- **Job:** hold one end of a lamp shelf on a pair of upright posts, at a height that a fitter sets once with a gauge.
- **Posts:** 14 mm ground steel, 90 mm apart front to rear. The datum is midway between them.
- **Shelf:** 8 mm plate lying on top. It covers the area from 38 mm inboard of the posts inward, and from 27 to 112 mm behind the datum. It can be drilled to suit.
- **Load:** up to 35 N, acting 115 mm behind the datum.
- **Cable bracket:** hangs below on the right, with M4 screws 41 mm inboard and 34 and 52 mm behind the datum.
- **Room:** a moving table passes 116 mm inboard of the posts.
- **Access:** clamping screws must be reached from outside the robot.
- **Quantity:** 50 a year, left and right together; one design for both sides is preferred.

With the load 115 mm behind the middle of the pair, the rear post carries 35 x (115 + 45)/90 = 62 N and the front one is pulled up by 27 N. Both bores must therefore grip.

The arm is 13 mm aluminium 6061-T6 plate. Each 14 mm bore has a 2 mm slit that runs out at the arm's end, and an M5 screw from the outer face draws the jaw shut. Both bores are reamed in one set-up, so they match the posts.

A wing reaches 94 mm inboard and 115 mm to the rear, under the shelf. It stays 22 mm clear of the table. Two M5 threads hold the shelf, and radii of 8.5 mm ease the inner corners.

All threads for the shelf and cable bracket go right through. The same arm, turned over, fits the left side with its clamping screws still outward.

The part in CadQuery (millimetres):

```python
"""Shelf arm. Drawn for the right side; turned over, it serves on the left."""

import cadquery as cq

M = 5
PITCH = 0.8
CLEARANCE = 5.5
LEAD_IN = 0.5  # chamfer at the mouth of every fit
POINT = 0.3  # height of a 118 degree drill point, in diameters
BASE_W = 620
HANGER_SCREWS = [(285, 474), (285, 492)]
POST_D = 14
POST_Y = 440
POST_PITCH = 90
CLAMP_T = 32
POST_X = (BASE_W + CLAMP_T) / 2
SLIT, SLIT_END = 2, 18
ARM_T, ARM_IN, ARM_L, ARM_WING = 13, 29, 124, ((-94, -20), (22, 115))
ARM_SCREWS = (-32, 32)
SHELF_SCREWS = [(-81, 65), (-48, 96)]  # from the middle of a post pair

(wing_x0, wing_x1), (wing_y0, wing_y1) = ARM_WING

outline = [
    (-ARM_IN, -ARM_L / 2),
    (CLAMP_T / 2, -ARM_L / 2),
    (CLAMP_T / 2, ARM_L / 2),
    (wing_x1, ARM_L / 2),
    (wing_x1, wing_y1),
    (wing_x0, wing_y1),
    (wing_x0, wing_y0),
    (-ARM_IN, wing_y0),
]
arm = cq.Workplane("XY").polyline(outline).close().extrude(ARM_T / 2, both=True)

# The two inner corners between clamp and wing
arm = (
    arm.edges("|Z")
    .edges(cq.selectors.BoxSelector((-ARM_IN - 1, wing_y0 - 1, -1), (wing_x1 + 1, ARM_L / 2 + 1, 1)))
    .fillet(8.5)
)

# Two H7 bores for the posts, each with its lead-ins
arm = (
    arm.faces(">Z").workplane(origin=(0, 0, 0))
    .pushPoints([(0, -POST_PITCH / 2), (0, POST_PITCH / 2)])
    .hole(POST_D)
    .edges(cq.selectors.RadiusNthSelector(0))
    .chamfer(LEAD_IN)
)

# Each bore is slit from the end
slit_l = ARM_L / 2 - SLIT_END
slit_y = (ARM_L / 2 + SLIT_END) / 2
arm = arm.cut(
    cq.Workplane("XY")
    .pushPoints([(0, -slit_y), (0, slit_y)])
    .box(SLIT, slit_l, ARM_T)
)

# The screws that draw the outer jaws shut: clearance up to the slit, a blind thread beyond it.
# The core hole runs three pitches deeper.
core = M - PITCH
thread_end = -SLIT / 2 - 15
core_end = thread_end - 3 * PITCH
screw = (
    cq.Workplane("XY")
    .polyline([
        (CLAMP_T / 2, 0),
        (CLAMP_T / 2, CLEARANCE / 2),
        (0, CLEARANCE / 2),
        (0, M / 2),
        (thread_end, M / 2),
        (thread_end, core / 2),
        (core_end, core / 2),
        (core_end - POINT * core, 0),
    ])
    .close()
    .revolve(360, (0, 0), (1, 0))
)
for y in ARM_SCREWS:
    arm = arm.cut(screw.translate((0, y, 0)))

# Screw holes for the shelf and the hanger
arm = (
    arm.faces(">Z").workplane(origin=(0, 0, 0))
    .pushPoints(SHELF_SCREWS)
    .hole(5)
    .faces(">Z").workplane(origin=(0, 0, 0))
    .pushPoints([(x - POST_X, y - POST_Y) for x, y in HANGER_SCREWS])
    .hole(4)
)

result = arm
```
